- Holds a vacuum bar out to the side of a gripper's main beam; each bar hangs on two of these.
- The beam is a 100 × 100 mm profile. Its underside has two T-slots for M8 nuts, 25 mm to each side of its middle.
- The bar is 40 mm wide and 46 mm high. Its near side stands 130 mm from the beam's middle, and its top is 8 mm above the beam's underside. For each stay, two 9 mm holes cross it, 26 mm apart and 18 mm below its top.
- The suction cups sit under the bar's middle, 150 mm from the beam's middle. The four on a bar let go at 95 N each, so one stay carries about 190 N there.
- 2,400 are needed a year, and cost counts.

A straight piece of flat bar does this job, so the stay is 50 × 20 mm 6061-T6, sawn to 180 mm and drilled in a jig. It lies under the whole width of the beam and ends at the vacuum bar's side. Being 20 mm thick, it has its middle 10 mm below the beam, level with the bar's holes.

Two 9 mm holes, 50 mm apart, take screws up into the T-slots, and two screws also stop it from turning. The end face has two M8 threads 26 mm apart, which the bar's screws enter.

The weakest place is the outer 9 mm hole, 125 mm from the cups. There 190 N × 125 mm bends a section of 41 × 20 mm by 9 MPa. The stay gives by about 0.05 mm, so the cups stay in line.

The model, in OpenSCAD:

```openscad
/*
Gripper stay.

The beam's middle is at x = 60, and the vacuum bar lies toward +x. y runs along the beam. z = 0 is the stay's own middle, 10 below the beam. Only TOOL_PLATE_TOP, BEAM_TOP and STAY_Z count from the face of the robot's tool flange, 240 higher.
*/

$fn = 96;
eps = 0.5;

// M8
PITCH = 1.25;  // ISO 261
TAP_DRILL = 6.8;
CLEARANCE = 9;  // ISO 273, medium

BEAM_X = 60;
SLOT_PITCH = 50;
SLOTS_X = [BEAM_X - SLOT_PITCH / 2, BEAM_X + SLOT_PITCH / 2];
BAR_X = 210;
BAR_W = 40;
STAY_W = 50;
STAY_T = 20;
STAY_X0 = 10;
STAY_X1 = BAR_X - BAR_W / 2;

BAR_SCREW_D = 8;
BAR_SCREW_LENGTH = 55;
BAR_SCREW_YS = [-13, 13];
BAR_THREAD = ceil(BAR_SCREW_LENGTH - BAR_W + 2 * PITCH);

// A tapped hole down from z = 0: thread M d so deep, then the core with its drill point.
module tapped(d, core, thread, depth) {
    r = core / 2;
    rotate_extrude()
        polygon([
            [0, eps], [d / 2, eps], [d / 2, -thread], [r, -thread],
            [r, -depth], [0, -depth - 0.6 * r]
        ]);
}

module stay() {
    difference() {
        translate([STAY_X0, -STAY_W / 2, -STAY_T / 2])
            cube([STAY_X1 - STAY_X0, STAY_W, STAY_T]);

        for (x = SLOTS_X)
            translate([x, 0, 0])
                cylinder(d = CLEARANCE, h = STAY_T + 2 * eps, center = true);

        for (y = BAR_SCREW_YS)
            translate([STAY_X1, y, 0])
                rotate([0, 90, 0])
                    tapped(BAR_SCREW_D, TAP_DRILL, BAR_THREAD, BAR_THREAD + ceil(3 * PITCH));
    }
}

stay();
```
